A toy drone weighing about 92 g needs a propeller that turns counter-clockwise seen from above and lifts upward. Children will touch it, crash it and replace it by hand.

Heights are along the rotor's axis, from the motor's axis:
- Shaft: 1.985 mm across up to a step at 11.0 to 11.4, then 1.5 mm, knurled, ending at 17 with a bevel from 16.7.
- The gear housing's neck ends at 9.5.
- Walls of the body stand 42.5 mm from the axis; stay within radius 41.
- Lift about 40 g at 11,700 rpm, for no more than 3.7 mN·m.
- Peak 13,000 rpm and 4.6 mN·m without slipping.
- Comes off with a firm pull and no tool, yet never in flight.

Each aircraft has two, so 400,000 a year are needed, besides spares.

PP bends where a stiffer plastic would snap or cut, and it moulds thin blades quickly.

Three blades sweep 75.5 mm, leaving about 4.7 mm to the walls. Each is widest near the root, with a chord in plan of 11 mm at radius 11.8, and narrows to 6.8 mm at the square tip. The angle falls from 28° to 18° between those places, because the tip moves faster. Thickness goes from 0.8 mm at the tip to about 1.7 mm where the blade enters the hub, where it bends most. The lift and torque at speed remain to be tested.

The hub starts at height 10, 0.5 mm above the neck. Its bore slides over the shaft, stops on the step, and grips only from 14.9 to 16.7, with 0.04 mm of interference. I estimate 35 N to pull it off. Peak torque needs 4.6/0.75 = 6 N at that surface and lift adds about 0.5 N, so it holds in flight. The top of the hub is hollow above the shaft.

CAD program (FreeCAD, mm):

```python
"""Propeller A."""

import FreeCAD as App
import Part
from FreeCAD import Vector

PRESS = 0.04  # interference on the diameter, steel or bronze in plastic
LEAD_IN = 0.3
SHAFT_D = 2
SHAFT_END_D = 1.5
SHAFT_STEP_Z = 11
PROPELLER_GRIP_Z = (14.9, 16.7)
HUB_Z, STEM_D, HUB_D, HUB_CUP_D, HUB_CUP_Z, HUB_TOP_Z, HUB_PLAY = 10, 4, 4.8, 2.9, 17.5, 20.3, 0.05
BLADES, BLADE_CAMBER, BLADE_Z = 3, 0.06, 15
BLADE = [(1.6, 1.3, 2.8, 2.4, 1.3, 1.8), (11.8, 1, 11, 2.8, -3, 1), (37.3, 1, 6.8, 2.8, 0.6, 0.8)]


def blade_line(station, hand, pusher, face=0, beyond=0):
    """Leading edge, crest and trailing edge of a blade's section, on its upper face (1), in its middle or on its lower face (-1); beyond carries the line on past both edges."""
    radius, lead, chord, high, low, thickness = station
    way, over = -1 if pusher else 1, beyond / chord
    return [Vector(radius, hand * (lead - chord * t), BLADE_Z + face * thickness / 2 + way * (high + (low - high) * t + 4 * BLADE_CAMBER * chord * t * (1 - t))) for t in (-over, 0.5, 1 + over)]


def blade_section(upper, lower):
    """The section between two camber lines."""
    def camber(a, crest, b):
        curve = Part.BezierCurve()
        curve.setPoles([a, crest * 2 - (a + b) * 0.5, b])
        return curve.toShape()

    return Part.Wire([camber(*upper), Part.makeLine(upper[2], lower[2]), camber(*lower[::-1]), Part.makeLine(lower[0], upper[0])])


def hub_widest_z(pusher):
    """The height at which the blades leave the hub."""
    return blade_line(BLADE[0], 1, pusher)[1].z


def turned(points):
    """The solid of revolution about z of a profile of (radius, z) points."""
    corners = [Vector(r, 0, z) for r, z in points]
    profile = Part.Face(Part.makePolygon(corners + corners[:1]))
    return profile.revolve(Vector(0, 0, 0), Vector(0, 0, 1), 360)


def propeller(hand, pusher=False):
    """hand 1 turns counter-clockwise about its z. A pusher lifts toward the gear housing."""
    stem, hub, journal, guide, bore = STEM_D / 2, HUB_D / 2, (SHAFT_D + HUB_PLAY) / 2, (SHAFT_END_D + HUB_PLAY) / 2, (SHAFT_END_D - PRESS) / 2
    if pusher:
        side = [(hub - 0.05, HUB_Z), (hub, hub_widest_z(pusher)), (hub - 0.15, HUB_TOP_Z)]
    else:
        side = [(stem, HUB_Z), (stem + 0.1, BLADE_Z - 0.7), (hub, BLADE_Z), (hub, hub_widest_z(pusher)), (hub - 0.07, HUB_TOP_Z)]
    prop = turned([(0, HUB_Z), *side, (0, HUB_TOP_Z)])

    blade = Part.makeLoft([blade_section(*(blade_line(s, hand, pusher, face) for face in (1, -1))) for s in BLADE], True, True)
    blades = [blade.rotated(Vector(0, 0, 0), Vector(0, 0, 1), i * 360 / BLADES) for i in range(BLADES)]
    prop = prop.multiFuse(blades).removeSplitter()

    # the bore stops on the shaft's step, and grips only its tip
    shaft_bore = turned([(0, HUB_Z), (journal + 0.2, HUB_Z), (journal, HUB_Z + LEAD_IN), (journal, SHAFT_STEP_Z - 0.05), (guide, SHAFT_STEP_Z + 0.36), (guide, PROPELLER_GRIP_Z[0] - LEAD_IN),
                         (bore, PROPELLER_GRIP_Z[0]), (bore, HUB_CUP_Z), (HUB_CUP_D / 2 - 0.1, HUB_CUP_Z), (HUB_CUP_D / 2, HUB_TOP_Z), (0, HUB_TOP_Z)])
    return prop.cut(shaft_bore).removeSplitter()


result = propeller(1)
Part.show(result)
```
